- Seat of a small normally closed gas valve: a flat rubber tip shuts on it, and gas falls through it to the outlet.
- Datum: top of the gas block on the valve's axis, mm.
- Block: M5 thread to 7.8 deep; an O-ring 5 × 1.5 lies in a recess 8.4 across and 1.15 deep. A 2.5 gas hole opens 6.5 from the axis and must stay open.
- Tip: rubber, 4 across, flush in a steel holder 7.9 across. Its shut face is at z 3.55, with the rubber pressed in by 0.05.
- Closing force 1.8 N; lift for full flow 0.08 at most.
- Flow: 0.0126 g/s of silicon tetrachloride from 10 kPa absolute into near vacuum. It also shuts and opens against 2.75 bar nitrogen.
- Replaceable with a spanner; 3,000 a year.

Tight shutting with 1.8 N needs a narrow land. I give it 2 mm outside and 1.5 mm inside, or 1.4 mm², so the rubber sees about 1.3 MPa.

The bore must also pass the flow at a tiny lift. Choked flow at 10 kPa needs about 0.24 mm² of effective area. The opening round a 1.5 mm bore at 0.08 mm lift is 0.38 mm², enough with a discharge coefficient of 0.64. A wider bore would raise the force needed to open against 2.75 bar.

The piece is turned from 316L, its land lapped at 3.6 mm, then electropolished. A cone from 5 to 2 mm lifts the land above the hexagon, so the tip's holder stays clear. The hexagon is 10 mm across flats, and its underside closes the O-ring recess. With a flat toward the gas hole it clears it by 0.25 mm. An M5 stud 6.5 mm long, with a thread relief, holds it.

The part in FreeCAD (millimetres):

```python
"""Nozzle."""

import math
import FreeCAD as App
import Part
from FreeCAD import Vector

M5 = (5, 0.8, 4.2)
NOZZLE_AF, NOZZLE_CORNER, NOZZLE_HEAD, NOZZLE_STUD = 10, 11.4, 2.2, 6.5
NOZZLE_H, ORIFICE, LAND_D, CONE_D = 3.6, 1.5, 2, 5


def half_section(points):
    """The face that a turned piece is revolved from: (radius, z) corners."""
    return Part.Face(Part.makePolygon([Vector(0, r, z) for r, z in [*points, points[0]]]))


def hexagon(af):
    """An endless hexagon prism, corners on x."""
    radius = af / 2 / math.cos(math.radians(30))
    angles = [math.radians(60 * i) for i in range(6)]
    corners = [Vector(radius * math.cos(a), radius * math.sin(a), -50) for a in angles]
    return Part.Face(Part.makePolygon([*corners, corners[0]])).extrude(Vector(0, 0, 100))


def stud(thread, start, end, relief):
    """Corners of a male thread, from its shoulder at start to its end: relief, crest, chamfer."""
    way, crest, root = math.copysign(1, end - start), thread[0] / 2, round(thread[0] / 2 - 0.7 * thread[1], 2)
    return [(root, start), (root, start + way * relief), (crest, start + way * (relief + crest - root)), (crest, end - way * (crest - root)), (root, end)]


NOZZLE_FOOT = [*stud(M5, 0, -NOZZLE_STUD, 1.3)[::-1], (NOZZLE_AF / 2, 0), (NOZZLE_CORNER / 2, 0.4)]
NOZZLE_TOP = [(NOZZLE_CORNER / 2, NOZZLE_HEAD - 0.4), (NOZZLE_AF / 2, NOZZLE_HEAD), (CONE_D / 2, NOZZLE_HEAD), (LAND_D / 2, NOZZLE_H)]

profile = half_section([(ORIFICE / 2, -NOZZLE_STUD), *NOZZLE_FOOT, *NOZZLE_TOP, (ORIFICE / 2, NOZZLE_H)])
nozzle = profile.revolve(Vector(0, 0, 0), Vector(0, 0, 1), 360)
nozzle = nozzle.common(hexagon(NOZZLE_AF)).removeSplitter()

result = nozzle
Part.show(result)
```
